Power lift of a grinder's column: a gear motor stands beside the lift's drive sleeve and must turn it at the motor's own speed, 70 rpm, in both directions. Design the driven gear.

- Driving gear: module 2, 30 teeth, 20° pressure angle, 16 mm wide, its axis 60 mm away.
- Drive sleeve: seat of 24 mm diameter and 22.9 mm length below a 30 mm shoulder, with a parallel key 4 x 4 x 12 mm. The gear must not work loose on it.
- Torque: 9 N m rated, 16 N m at the motor's peak.
- Room: 40 mm round the axis and 33 mm high, inside a closed, greased case.
- 200 pieces a year.

Equal speed needs equal gears. With module 2 and 30 teeth the pitch diameter is 60 mm, and two such gears fit the 60 mm centre distance exactly. The tips reach 32 mm from the axis, inside the 40 mm of room.

The peak of 16 N m gives 16 / 0.030 = 533 N at the teeth. Over 16 mm of width, with a form factor of 0.36, the root stress is 533 / (16 x 2 x 0.36) = 46 N/mm². That is little for 42CrMo4, so the gear needs no more width than its partner. The blank is turned and the teeth are hobbed, slightly thinned for 0.15 mm of backlash in the pair.

The bore is 23.98 mm, a light press fit on the 24 mm seat, so reversing can't rock the gear on its key. The key takes the torque: 16 / 0.012 = 1,330 N. The keyway runs right through, so the gear can be pressed on over a key already in place.

CAD program (CadQuery, mm):

```python
"""Spline gear."""

import math
import cadquery as cq

BACKLASH = 0.15


def polar(radius, degrees):
    return radius * math.cos(math.radians(degrees)), radius * math.sin(math.radians(degrees))


LIFT_MODULE = 2
LIFT_TEETH = 30


def teeth(module, count, width, first=0, backlash=BACKLASH):
    """Involute teeth, 20 degrees; a tooth points to the angle first."""
    pitch, pressure = module * count / 2, math.radians(20)
    base, root, tip = pitch * math.cos(pressure), pitch - 1.25 * module, pitch + module

    def half(radius):
        angle = math.acos(min(base / radius, 1))
        flank = math.tan(pressure) - pressure - math.tan(angle) + angle
        return math.degrees(math.pi / 2 / count - backlash / 4 / pitch + flank)

    radii = [root + (tip - root) * k / 4 for k in range(5)]
    outline = cq.Workplane("XY").moveTo(*polar(root, first - half(root)))
    for k in range(count):
        middle = first + 360 * k / count
        outline = (
            outline
            .spline([polar(r, middle - half(r)) for r in radii[1:]], includeCurrent=True)
            .threePointArc(polar(tip, middle), polar(tip, middle + half(tip)))
            .spline([polar(r, middle + half(r)) for r in radii[-2::-1]], includeCurrent=True)
            .threePointArc(polar(root, middle + 180 / count), polar(root, middle + 360 / count - half(root)))
        )
    return outline.close().extrude(width)


def keyway_top(d, wide):
    """From the axis of a hub, DIN 6885."""
    return d / 2 + 0.4 * wide + 0.3


def keyed_bore(d, wide, width):
    keyway = cq.Workplane("XY").box(keyway_top(d, wide), wide, width, centered=(False, True, False))
    return cq.Workplane("XY").circle(d / 2).extrude(width).union(keyway)


hole = 24
first = 270 + 180 / LIFT_TEETH

gear = teeth(LIFT_MODULE, LIFT_TEETH, 16, first).cut(keyed_bore(hole - 0.02, 4, 16))

result = gear
```
